Please design the hollow motor shaft of a robot's last joint: 3,000 rpm, 2 N m peak, reversing all day. Zero is the rear side of the front bearing.

Forward:
- 0 to 7: bearing 20 × 32 × 7, which locates the shaft both ways
- 9 to 14: seal lip on 20 mm
- 15 to 25: wave generator, bore 18 mm with a flat 0.8 mm deep
- 36 to 39: seal lip on 16 mm; a wall stands at 40

Backward:
- 7 to 23: magnet ring, bore 29 mm, bonded
- 27.4 to 34.4: a like bearing, pushed forward by a 50 N spring washer
- 39 to 50: brake hub, bore 18 mm with the same flat
- 50 to 55: encoder ring on the same seat

A 12 mm cable tube runs right through and turns slowly on its own bearings; it must not touch. Grease lies in front, and the motor must stay dry. Sixty a year.

Two seal lips and two bearings run on this shaft, so it needs hard, round surfaces. I turn it from 42CrMo4, harden it and grind the seats.

The bore is 13.5 mm, which leaves 0.75 mm round the cable tube. The outside steps down from the middle to both ends, so every part slides on from its own side: 33 mm collar, 29 mm magnet seat, 20 mm bearing seats, 18 mm hubs and 16 mm at the front seal. The whole is 94 mm long.

The front bearing is held between a 23.8 mm shoulder and a snap ring, and a second ring keeps the wave generator on. The rear bearing's shoulder faces its spring.

Flats 0.8 mm deep key generator and brake hub. A keyway would cut deeper into a thin wall; here 1.45 mm remains. At 2 N m the shear there is about 4 MPa. Both flats lie on the same side, so they are milled in one clamping.

A free seal lip is up to 1 mm smaller than its shaft. Edges broken by 0.2 or 0.3 mm would take only 0.4 or 0.6 mm off the diameter and could cut it, so the 20 mm and 16 mm seats begin with a smooth chamfer 0.6 mm deep and 1 mm long, which starts at 18.8 and 14.8 mm. At the 16 mm end it takes up 38 to 39, so that seal must go in with its lip toward the grease, where it runs at 37. At the 20 mm seat it leaves the wave generator a shoulder only 0.4 mm wide, so I ask the reducer's maker to break the edge of the generator's bore by 0.2 mm at most, and turn the corner under it to a radius no larger than that.

No wheel can grind a bearing seat into a square corner, so each seat has an undercut at its shoulder, 0.2 mm deep and 2 mm wide. Its radius of 0.4 mm rises 0.2 mm above the seat, which the bearing's 0.3 mm corner clears.

CAD program (FreeCAD, mm):

```python
"""Flange rotor shaft. The brief's zero, the rear side of the front bearing, lies at z = -32 here, and forward is +z."""

import math
import FreeCAD as App
import Part
from FreeCAD import Vector

LEAD_IN = 0.5  # chamfer on bores, spigots and shaft ends
SLIP = 0.03  # off the diameter of a spigot in its H7 bore
BOND = 0.05  # off the diameter of a bonded seat
SEAL_LEAD = (0.6, 1)  # smooth chamfer that opens a seal's lip: depth, length
UNDERCUT = (0.2, 2, 0.4)  # where a ground bearing seat meets its shoulder: depth, width, corner radius
CLIP_T, CLIP_DEPTH = 1.2, 0.4  # thickness and groove depth of the flat-wire snap rings

LAND = 2
FLAT = 0.8
INNER_RING = 0.32
RING_HUB = 5

# J6. z = 0 is the seat of the reducer's flange, and the output faces +z
back, front, cam_l, out_t = 24, 18, 10, 14
shaft, bore, bearing, bearing_w = 20, 13.5, 32, 7
wave_h = 1.6  # working height of the wave washer
seal_w, inner_seal, spigot_h = 5, (16, 22, 3), 6  # inner_seal: bore, outside, width
rotor_bore, stack, winding, brake_l = 29, 14, 4, 11

z_wall = -back  # the reducer's rear face
z_nose = z_wall + spigot_h  # front face of the motor housing
z_cam = z_nose + 1  # rear face of the wave generator
z_boss = front - out_t  # floor of the flexspline's cup
z_clip = z_nose - seal_w - 2  # front face of the front bearing, which locates the shaft both ways
z_front = z_clip - bearing_w
z_floor = z_front - LAND  # floor of the motor housing
z_stack = z_floor - 2 - winding  # front face of the laminations
z_case = z_stack - stack - winding - 3  # rear face of the motor housing
z_shield = z_case - bearing_w - LAND
z_rear = z_case + wave_h  # front face of the rear bearing, which floats on a wave washer
z_end = z_shield - 1 - brake_l - RING_HUB  # rear end of the rotor shaft
ring_d = shaft + INNER_RING * (bearing - shaft)  # outside of a bearing's inner ring
hub_d = shaft - 2  # seats of the wave generator and the brake's hub, each with a flat


def outline(points):
    """The face inside points (radius, height) or (radius, height, corner), on the XZ plane. corner: a radius, or a chamfer if negative."""
    corners = [Vector(p[0], 0, p[1]) for p in points]
    stops = []
    for k, p in enumerate(corners):
        corner = points[k][2] if len(points[k]) > 2 else 0
        if not corner:
            stops.append((p, p, None))
            continue
        a = (corners[k - 1] - p).normalize()
        b = (corners[(k + 1) % len(corners)] - p).normalize()
        if corner < 0:
            stops.append((p - a * corner, p - b * corner, None))
        else:
            half = a.getAngle(b) / 2
            run = corner / math.tan(half)
            middle = p + (a + b).normalize() * (corner / math.sin(half) - corner)
            stops.append((p + a * run, p + b * run, middle))
    edges = []
    for k, (start, end, middle) in enumerate(stops):
        if middle:
            edges.append(Part.Arc(start, middle, end).toShape())
        elif (end - start).Length > 1e-6:
            edges.append(Part.LineSegment(start, end).toShape())
        edges.append(Part.LineSegment(end, stops[(k + 1) % len(stops)][0]).toShape())
    return Part.Face(Part.Wire(edges))


def spin(points):
    """Revolves the section (radius, height, corner) about the z axis."""
    return outline(points).revolve(Vector(0, 0, 0), Vector(0, 0, 1), 360)


def clip_groove(d, z):
    """The groove of a snap ring that bears on something below z, as a ring to cut from the diameter d."""
    floor, lip = d / 2 - CLIP_DEPTH, d / 2 + 0.5
    z1 = z + CLIP_T + 0.1
    return spin([(floor, z), (lip, z), (lip, z1), (floor, z1)])


# The shaft reaches through the flexspline's cup into a second seal, which keeps the grease out of its bore.
top, step, track = z_boss + inner_seal[2], z_cam + cam_l + 4, inner_seal[0] / 2
seat, hub, rotor = shaft / 2 + 0.005, (hub_d - SLIP) / 2, (rotor_bore - BOND) / 2  # bearing seats k5
ring, collar, z_rotor = ring_d / 2, rotor_bore / 2 + 2, z_stack + 1
(lead, lead_l), (sink, wide, r) = SEAL_LEAD, UNDERCUT

outside = [
    (track - lead, top), (track, top - lead_l), (track, step),
    (hub, step, -0.3), (hub, z_cam),
    (shaft / 2 - lead, z_cam), (seat, z_cam - lead_l),
    (seat, z_front + wide), (seat - sink, z_front + wide), (seat - sink, z_front, r),
    (ring, z_front), (ring, z_floor - 1),
    (collar, z_floor - 1), (collar, z_rotor),
    (rotor, z_rotor), (rotor, z_rotor - stack - 2, -LEAD_IN),
    (ring, z_rotor - stack - 2), (ring, z_rear),
    (seat - sink, z_rear, r), (seat - sink, z_rear - wide), (seat, z_rear - wide),
    (seat, z_shield - 1, -0.2),
    (hub, z_shield - 1), (hub, z_end, -0.3),
]
inside = [(bore / 2, top), (bore / 2, z_end)]
body = spin(outside + inside[::-1])

# snap rings before the front bearing and the wave generator
for d, z in ((shaft, z_clip), (hub_d, z_cam + cam_l)):
    body = body.cut(clip_groove(d, z))

# flats: they key the wave generator and the brake's hub
for z0, z1 in ((z_cam, step), (z_end, z_shield - 1)):
    body = body.cut(Part.makeBox(4, shaft, z1 - z0, Vector(hub_d / 2 - FLAT, -shaft / 2, z0)))

result = body.removeSplitter()
Part.show(result)
```
